One loose ball supports the front of a classroom robot, and this part holds it. Heights are from the floor.

- Ball: acetal, 8 mm, resting on the floor. It must roll freely in all directions and stay in when the robot is picked up.
- Stem: brass hexagon, 4.7 mm across flats, coming down from a deck at 17 mm and ending at 9.4 mm. It has a 3.6 mm round neck from 10.2 to 11.5 mm. The cup must be fixed on it for good.
- A screw head under the deck reaches down to 14.9 mm, beside the stem.
- The robot crosses 1 mm tape edges and drives onto 10° ramps.
- Load: about 1.5 N on the ball. The cup is the robot's foremost point and takes roughly 80 N in a full-speed wall hit.
- Dusty floors, no lubrication.
- 30,000 a year.

The ball has to snap in and then slide for years without oil, which points to nylon. PA6 is injection moulded straight over the stem, filling its neck and closing round the hexagon, so no fastener is needed.

The socket has 0.1 mm of room all round the ball. Below the ball's middle it narrows to a 7.8 mm throat, so the ball passes by stretching the nylon 0.2 mm and then stays. The mouth flares to 9.4 mm to guide it in. The moulding strips off its 8.2 mm core by stretching 0.4 mm.

The cup ends 2.2 mm above the floor. That clears 1 mm tape, and at the foot of a 10° ramp the lip still has about 1 mm.

The body is 13 mm in diameter, which leaves at least 2.4 mm of wall round the ball, and a 15.4 mm lip stiffens the mouth. There is 1.3 mm of nylon between ball and stem. The top is at 11.9 mm, 3 mm below the screw head.

The model, in CadQuery:

```python
"""Caster cup."""

from math import sqrt
import cadquery as cq

SHEET = 1.5
DECK_GAP = 23
TYRE_D = 60
AXLE_Z = TYRE_D / 2
DECK_Z = (AXLE_Z - DECK_GAP / 2 - SHEET, AXLE_Z + DECK_GAP / 2)
M3 = 3
BAR_AF = 4.7
BALL_D, BALL_PLAY = 8, 0.1
CUP_D, CUP_Z, CUP_TOP, CUP_SHOULDER_R = 13, 2.2, 11.9, 1.5
CUP_MOUTH_D, CUP_THROAT_D = 9.4, 7.8
CUP_LIP_D, CUP_LIP_H, CUP_LIP_CHAMFER, CUP_FLARE_H = 15.4, 1.1, 0.5, 1.8
CUP_ROOF = 1.3  # nylon between the ball and the stem's foot
STEM_FOOT_L = 0.8
STEM_THREAD, STEM_CHAMFER = 6, 0.35
STEM_RELIEF_D, STEM_NECK_D, STEM_GROOVE_L = 2.3, 3.6, 1.3  # thread relief and neck are as wide as one tool
STEM_L = DECK_Z[0] - BALL_D - BALL_PLAY - CUP_ROOF


def make_caster_stem():
    """z = 0 bears on the deck. The cup holds the hexagon above the neck, and the hexagon foot below it keys the stem in."""
    flat, corner = BAR_AF / 2, BAR_AF / sqrt(3)
    hexagon = [(corner, 0), (corner / 2, flat), (-corner / 2, flat), (-corner, 0), (-corner / 2, -flat), (corner / 2, -flat)]
    return (
        cq.Workplane("XY", origin=(0, 0, -STEM_L))
        .polyline(hexagon).close().extrude(STEM_FOOT_L)
        .faces(">Z").workplane().circle(STEM_NECK_D / 2).extrude(STEM_GROOVE_L)
        .faces(">Z").workplane()
        .polyline(hexagon).close().extrude(STEM_L - STEM_FOOT_L - STEM_GROOVE_L)
        .faces(">Z").workplane().circle(STEM_RELIEF_D / 2).extrude(STEM_GROOVE_L)
        .faces(">Z").workplane().circle(M3 / 2).extrude(STEM_THREAD - STEM_GROOVE_L)
        .faces(">Z").edges().chamfer(STEM_CHAMFER)
    )


def ball_room():
    """The ball's socket, its retaining throat and the lead-in."""
    r, centre = BALL_D / 2 + BALL_PLAY, BALL_D / 2
    throat = centre - sqrt(r ** 2 - (CUP_THROAT_D / 2) ** 2)
    return (
        cq.Workplane("XZ")
        .moveTo(0, CUP_Z)
        .lineTo(CUP_MOUTH_D / 2, CUP_Z)
        .lineTo(CUP_THROAT_D / 2, throat)
        .threePointArc((r, centre), (0, centre + r))
        .close()
        .revolve(360, (0, 0), (0, 1))
    )


room, stem = ball_room(), make_caster_stem().translate((0, 0, DECK_Z[0]))
lip, waist, shoulder = CUP_LIP_D / 2, (CUP_D / 2 + 0.15, CUP_Z + CUP_LIP_H + CUP_FLARE_H / 2), (CUP_D / 2, CUP_TOP)
section = cq.Sketch().polygon([
    (0, CUP_Z), (lip - CUP_LIP_CHAMFER, CUP_Z), (lip, CUP_Z + CUP_LIP_CHAMFER), (lip, CUP_Z + CUP_LIP_H), waist, shoulder,
    (0, CUP_TOP), (0, CUP_Z),
])
for corner, r in ((waist, CUP_FLARE_H), (shoulder, CUP_SHOULDER_R)):
    section = section.vertices(cq.selectors.NearestToPointSelector((*corner, 0))).fillet(r).reset()

cup = cq.Workplane("XZ").placeSketch(section).revolve(360, (0, 0), (0, 1))

result = cup.cut(room).cut(stem)
```
